The fixed half of a bench vise carries the rear jaw and houses the slide. Heights are from the bench, lengths from the swivel axis. It stands on a flat foot at 28 mm and guides a slide 55 mm wide and 52 mm high with 0.25 mm of play. A hardened jaw plate, 150 x 24 x 16 mm, has its gripping face 121 mm in front and its top at 156 mm, with two M6 screws 100 mm apart that reach 9.5 mm into the jaw. Behind the axis, a 10 mm anvil plate, 60 x 87 mm, needs a seat. Lock screws with hand bars turn 54 mm to either side, so up to 52 mm high the body must stay within 42 mm of the centre plane. Work is gripped with 10 kN at 144 mm, and the slide pushes up on its guide with 8.2 kN. Jaws get struck; 5,000 a year.

Struck jaws must not crack, so this is a drop forging in C45. A forging cannot have a closed tunnel: the body is a channel open at the bottom, and the foot closes it. With 5 degrees of draft the sides narrow from 89 mm at the deck to about 78 mm at the foot, which also gives the lock bars their room.

The jaw overhangs the walls, so its back slopes down into the deck at 89 mm and the throat is rounded to 16 mm. Behind the plate's 16 mm seat there is another 16 mm of steel at the top. A ledge under the plate takes downward blows off the screws; it is set back 0.5 mm so that only the plate grips.

The roof over the slide is 8.75 mm thick, and 6.75 mm under the anvil, whose seat is milled 2 mm deep to leave a locating shoulder. The tunnel is milled, then broached to 55.25 mm after welding. The jaw seat is also finished then, so weld distortion is cut away.

CAD program (CadQuery, mm):

```python
"""Body."""

from math import hypot, radians, tan

import cadquery as cq

DRAFT = 5
STOCK = 1.5
HEAD_STOCK = 2
EDGE_R = 3
BLEND_R = 4
BASE_H = 19
FOOT_T = 9
FLOOR = BASE_H + FOOT_T
JAW_W = 150
JAW_TOP = 156
JAW_X = -121
PLATE_T, PLATE_H, HEAD_T, LEDGE_H, LEDGE_SETBACK = 16, 24, 16, 4, 0.5
SEAT_Z, HEAD_BACK, HEAD_TOP = JAW_TOP - PLATE_H, PLATE_T + HEAD_T, JAW_TOP + HEAD_STOCK
SCREW_Z, SCREW_SPAN = JAW_TOP - PLATE_H / 2, 100
SCREW_D = 6
SCREW_DEPTH = 12.5
RAIL_T = 7.5
RAIL_H = 52
WEB_W = 40
SLIDE_W, SLIDE_TOP, SLIDE_PLAY = WEB_W + 2 * RAIL_T, FLOOR + RAIL_H, 0.25
TUNNEL_W, ROOF = SLIDE_W + SLIDE_PLAY, SLIDE_TOP + SLIDE_PLAY
BODY_W, DECK_Z, CREASE_X, CREASE_R, FLANK_R, TAIL_X = 89, 89, -36, 6, 300, 76
WALL_X, THROAT, THROAT_R = (-69, 46), (-76, 118), 16  # ends of the walls on the foot and bend of the throat
ANVIL_X = 14
ANVIL_PLATE = 10
ANVIL_Z = DECK_Z - 2


def slope(degrees):
    return tan(radians(degrees))


def mirrored(side):
    """A closed outline from the points of its +Y side."""
    return [(x, -y) for x, y in side] + side[::-1]


def sharp_edges(part):
    faces = [(face, face.Edges()) for face in part.faces().vals()]
    sharp = []
    for edge in part.edges().vals():
        middle = edge.positionAt(0.5)
        pair = [face.normalAt(middle) for face, rim in faces if any(edge.isSame(other) for other in rim)]
        if pair[0].dot(pair[-1]) < 0.99:
            sharp.append(edge)
    return sharp


def finish_head(blank):
    """Mills a jaw head square, with the plate's seat and its tapped holes."""
    front = JAW_X + LEDGE_SETBACK
    envelope = (
        cq.Workplane("XY", origin=(front, 0, FLOOR))
        .box(TAIL_X - front, JAW_W, JAW_TOP - FLOOR, centered=(False, True, False))
    )
    seat = (
        cq.Workplane("XY", origin=(JAW_X, 0, SEAT_Z))
        .box(PLATE_T, 2 * JAW_W, 2 * PLATE_H, centered=(False, True, False))
    )
    screws = (
        cq.Workplane("YZ", origin=(JAW_X, 0, 0))
        .pushPoints([(-SCREW_SPAN / 2, SCREW_Z), (SCREW_SPAN / 2, SCREW_Z)])
        .circle(SCREW_D / 2)
        .extrude(PLATE_T + SCREW_DEPTH)
    )
    return blank.intersect(envelope).cut(seat).cut(screws)


def body_profile():
    """Seen from the side: sole, tail, crease, top of the head, lip of the ledge, throat."""
    sole, run = FLOOR - STOCK, (CREASE_X - JAW_X - HEAD_BACK) / (JAW_TOP - DECK_Z)
    return [(WALL_X[0], sole), (WALL_X[1], sole), (TAIL_X, DECK_Z), (CREASE_X, DECK_Z), (JAW_X + HEAD_BACK - HEAD_STOCK * run, HEAD_TOP),
            (JAW_X - 3.5, HEAD_TOP), (JAW_X - 1, SEAT_Z - LEDGE_H), THROAT]


def forging_side(z):
    """The +Y side of the drafted outline at height z."""
    back, wing = JAW_X + HEAD_BACK + 2.5, JAW_W / 2 + 4
    deck = BODY_W / 2 + (JAW_TOP - DECK_Z) * slope(DRAFT)
    inset = (JAW_TOP - z) * slope(DRAFT)
    rise = (deck - BODY_W / 2) / (CREASE_X - back)
    lean = hypot(1, rise)
    return [
        (JAW_X - 10, wing - inset),
        (back - inset, wing - inset),
        (back - inset, BODY_W / 2 - inset * (rise + lean)),
        (CREASE_X + inset * (lean - 1) / rise, deck - inset),
        (TAIL_X + 10, deck - inset),
    ]


def body_forging():
    """Head, sloping back, deck and walls, drafted downward from the top edges."""
    sole, top = FLOOR - STOCK, HEAD_TOP + 1
    low, high = [[cq.Vector(x, y, z) for x, y in mirrored(forging_side(z))] for z in (sole, top)]
    loops = [low, high] + [[low[i - 1], low[i], high[i], high[i - 1]] for i in range(len(low))]
    faces = [cq.Face.makeFromWires(cq.Wire.makePolygon(loop, close=True)) for loop in loops]
    forging = cq.Workplane(obj=cq.Solid.makeSolid(cq.Shell.makeShell(faces)))

    middle = (sole + top) / 2
    for (x, y), radius in zip(forging_side(middle)[1:], (BLEND_R, BLEND_R, FLANK_R)):
        pair = cq.selectors.NearestToPointSelector((x, y, middle)) + cq.selectors.NearestToPointSelector((x, -y, middle))
        forging = forging.edges(pair).fillet(radius)

    points = body_profile()
    profile = (
        cq.Sketch()
        .polygon(points + points[:1])
        .vertices(cq.selectors.NearestToPointSelector((CREASE_X, DECK_Z)))
        .fillet(CREASE_R)
        .reset()
        .vertices(cq.selectors.NearestToPointSelector(THROAT))
        .fillet(THROAT_R)
        .reset()
    )
    forging = forging.intersect(cq.Workplane("XZ").placeSketch(profile).extrude(JAW_W, both=True))
    edges = [edge for edge in sharp_edges(forging) if edge.Center().z > FLOOR]
    return forging.newObject(edges).fillet(EDGE_R)


tunnel = cq.Workplane("XY").box(-2 * JAW_X, TUNNEL_W, ROOF, centered=(True, True, False))
anvil = (
    cq.Workplane("XY", origin=(ANVIL_X, 0, ANVIL_Z))
    .box(TAIL_X, JAW_W, ANVIL_PLATE, centered=(False, True, False))
)
body = finish_head(body_forging()).cut(tunnel).cut(anvil)

result = body
```
